A knob on a hand-held syringe draws a slotted acetal collet backward to clamp the plunger. This part is the seat that forces the collet's fingers shut. Positions run forward from the front end of the tube that carries it.

- Tube: acetal, 11.8 mm outside, with a 9.9 mm hole 3 mm deep in its end.
- Collet, when tight: its cone, of 18° half angle, narrows from 9.5 mm diameter at 4.0 mm to 8.6 mm at 2.6 mm. Behind that an 8.6 mm neck runs back into the tube.
- The pull on the collet reaches 100 N and may last for months. Once the knob is loosened, the collet must slide out again.
- The part stays on the tube when the collet is slack, and keeps the plunger central.
- It travels in a housing channel 13.4 mm wide.
- Room temperature; wiped with ethanol; 2,000 a year.

A cone multiplies the pull: 100 N / sin 18° is 324 N square to the surface. The collet's slotted cone touches over about 17 mm², so the pressure is some 19 MPa. A seat of acetal would creep under that for months; steel does not, and polished steel lets the acetal slide free again.

The cone matches the collet's 18°. It starts at 9.18 mm diameter on the front face and runs 0.73 mm deep into an 8.7 mm bore, which leaves the neck 0.05 mm a side.

Behind the 3.5 mm long head, a spigot of 9.96 mm is pressed into the 9.9 mm hole. It only has to hold the ring while the collet is slack. The clamping pull goes through the head's shoulder to the tube's end: 100 N on 28 mm² is 3.6 MPa, which acetal bears. The spigot is 2.8 mm long, 0.2 mm short of the hole's floor: at the full 3 mm its end could land first and hold the shoulder off. The head is 11.6 mm across, just under the tube, so it clears the channel.

Cone, bore and spigot are turned in one chucking from 303 bar, so that they share an axis.

The model, in build123d:

```python
"""Nose ring, about its axis. Z runs backward from its front face, which lies 3.5 mm forward of the tube's end.

Only the "nose" section below is this part; the other sections and their sizes belong to other turned parts of the syringe.
"""

from math import radians, tan
from build123d import *

BORE = 0.73  # 25 uL in 60 mm
ZERO_X = -1
MOUTH_D = 1.8
MOUTH_L = 0.9
NEEDLE_D = 0.7
HUB_D = 8.6
HUB_L = 4.8
HUB_WALL = 1
HUB_NOSE = 2.7
HUB_BORE = 2.45
HUB_SOCKET = 7.54
NUT_D = 7.4
NUT_L = 4.8
NUT_WALL = 0.6
NUT_HOLE = 2.4
NUT_THREAD, NUT_PITCH, RELIEF, TAP_ROOM = 5, 0.5, 0.9, 0.8
FERRULE_D, FERRULE_L, FERRULE_HOLE = 2.44, 2.54, NEEDLE_D
COLLAR_D, COLLAR_L, COLLAR_HOLE, COLLAR_HEAD_D, COLLAR_HEAD_L = 2.4, 3.2, 0.75, 3.8, 1
TIP_D, TIP_WAIST, TIP_LAND, TIP_L, TIP_HOLE, TIP_FLOOR = 0.76, 0.7, 0.3, 2.4, 0.45, 0.5
ROD_D, STUB_L, WAIST_D, WAIST_L, WAISTS = 0.7, TIP_L - TIP_FLOOR, 0.35, 0.4, (0.4, 1.1)
BUTTON_X, BUTTON_D, BUTTON_T, STEM_D, STEM_L = 90, 7.4, 2.5, 1.8, 4
ROD_L = BUTTON_X - ZERO_X - TIP_FLOOR
NOSE_D, NOSE_L, SPIGOT_D, SPIGOT_L, NOSE_BORE = 11.6, 3.5, 9.9, 3, 8.7  # SPIGOT_D and SPIGOT_L are the tube's hole, and the spigot ends 0.2 short of its floor; the spigot's knurl, 9.96 mm over its crests, is drawn as a plain cylinder
COLLET_R = 4.75
COLLET_CONE = 18
WHEEL_D = 12.8
WHEEL_W = 5
AXLE = 1.5
TYRE_SEAT, RIM_GAP = (4.05, 0.8), (4.75, 1.4)  # radius and half width of the groove's two steps
STOP_Y = 3.7
STOP_STEM = 3
STOP_D = 4.4
STOP_L = 3
STOP_TRAVEL = 2.45
GUIDE_Y = (7, 10.1)  # floor and rim of the cup that guides the button's head; its stem runs in the wall
RETAINER_GROOVE = 2.3
RETAINER_T = 0.6
STOP_HEAD = GUIDE_Y[0] + STOP_TRAVEL - STOP_Y
TURNED = {  # half sections as (r, z)
    "hub": [(HUB_BORE / 2, -HUB_NOSE), (NUT_THREAD / 2 - 0.3, -HUB_NOSE), (NUT_THREAD / 2, 0.3 - HUB_NOSE), (NUT_THREAD / 2, -RELIEF), (2.15, -RELIEF), (2.15, 0),
            (HUB_D / 2 - 0.3, 0), (HUB_D / 2, 0.3), (HUB_D / 2, HUB_L), (HUB_SOCKET / 2, HUB_L), (HUB_SOCKET / 2, HUB_WALL), (HUB_BORE / 2, HUB_WALL)],
    "nut": [(NUT_HOLE / 2, 0), (NUT_D / 2 - 0.3, 0), (NUT_D / 2, 0.3), (NUT_D / 2, NUT_L - 0.3), (NUT_D / 2 - 0.3, NUT_L), (NUT_THREAD / 2, NUT_L), (NUT_THREAD / 2, NUT_WALL + TAP_ROOM),
            ((NUT_THREAD - NUT_PITCH) / 2, NUT_WALL + TAP_ROOM), ((NUT_THREAD - NUT_PITCH) / 2, NUT_WALL), (NUT_HOLE / 2, NUT_WALL)],
    "collar": [(COLLAR_HOLE / 2, COLLAR_L), (COLLAR_D / 2, COLLAR_L), (COLLAR_D / 2, COLLAR_HEAD_L), (COLLAR_HEAD_D / 2, COLLAR_HEAD_L), (COLLAR_HEAD_D / 2, 0), (COLLAR_HOLE / 2, 0)],
    "ferrule": [(FERRULE_HOLE / 2, 0.7), ((MOUTH_D - (MOUTH_D - BORE) * 0.7 / MOUTH_L) / 2, 0.7), (MOUTH_D / 2, 0), (FERRULE_D / 2, 0), (FERRULE_D / 2, -FERRULE_L), (FERRULE_HOLE / 2, -FERRULE_L)],
    "tip": [(0, 0), (TIP_WAIST / 2, 0), (TIP_D / 2, 0.1), (TIP_D / 2, 0.1 + TIP_LAND), (TIP_WAIST / 2, 0.2 + TIP_LAND), (TIP_WAIST / 2, TIP_L - 0.2 - TIP_LAND),
            (TIP_D / 2, TIP_L - 0.1 - TIP_LAND), (TIP_D / 2, TIP_L - 0.1), (TIP_WAIST / 2, TIP_L), (TIP_HOLE / 2, TIP_L), (TIP_HOLE / 2, TIP_FLOOR), (0, TIP_FLOOR)],
    "rod": [(0, 0), (TIP_HOLE / 2 - 0.04, 0), (TIP_HOLE / 2, 0.1),
            *[(d / 2, z + dz) for z in WAISTS for d, dz in ((TIP_HOLE, 0), (WAIST_D, 0), (WAIST_D, WAIST_L), (TIP_HOLE, WAIST_L))], (TIP_HOLE / 2, STUB_L), (ROD_D / 2, STUB_L), (ROD_D / 2, ROD_L), (0, ROD_L)],
    "button": [(ROD_D / 2, -STEM_L), (STEM_D / 2, -STEM_L), (STEM_D / 2, 0), (BUTTON_D / 2 - 0.2, 0), (BUTTON_D / 2, 0.2), (BUTTON_D / 2, BUTTON_T),
               (0, BUTTON_T), (0, 0), (ROD_D / 2, 0)],
    "nose": [(COLLET_R - 0.5 * tan(radians(COLLET_CONE)), 0), (NOSE_D / 2 - 0.3, 0), (NOSE_D / 2, 0.3), (NOSE_D / 2, NOSE_L), (SPIGOT_D / 2 + 0.03, NOSE_L),
             (SPIGOT_D / 2 + 0.03, NOSE_L + SPIGOT_L - 0.2), (NOSE_BORE / 2, NOSE_L + SPIGOT_L - 0.2), (NOSE_BORE / 2, (COLLET_R - NOSE_BORE / 2) / tan(radians(COLLET_CONE)) - 0.5)],
    "stop": [(0, -1.8), (STOP_STEM / 2 - 0.3, -1.8), (STOP_STEM / 2, -1.5), (STOP_STEM / 2, -0.05), (RETAINER_GROOVE / 2, -0.05), (RETAINER_GROOVE / 2, RETAINER_T),
             (STOP_STEM / 2, RETAINER_T), (STOP_STEM / 2, STOP_HEAD), (STOP_D / 2, STOP_HEAD), (STOP_D / 2, STOP_HEAD + STOP_L - 0.5), (STOP_D / 2 - 0.5, STOP_HEAD + STOP_L), (0, STOP_HEAD + STOP_L)],
    "wheel": [(r, side * z) for side in (1, -1)
              for r, z in [(AXLE / 2, WHEEL_W / 2), (WHEEL_D / 2, WHEEL_W / 2), (WHEEL_D / 2, RIM_GAP[1]), RIM_GAP, (RIM_GAP[0], TYRE_SEAT[1]), TYRE_SEAT][::side]],
}
section = TURNED["nose"]

with BuildPart() as part:
    with BuildSketch(Plane.XZ):
        Polygon(*section, align=None)
    revolve(axis=Axis.Z)

result = part.part
```
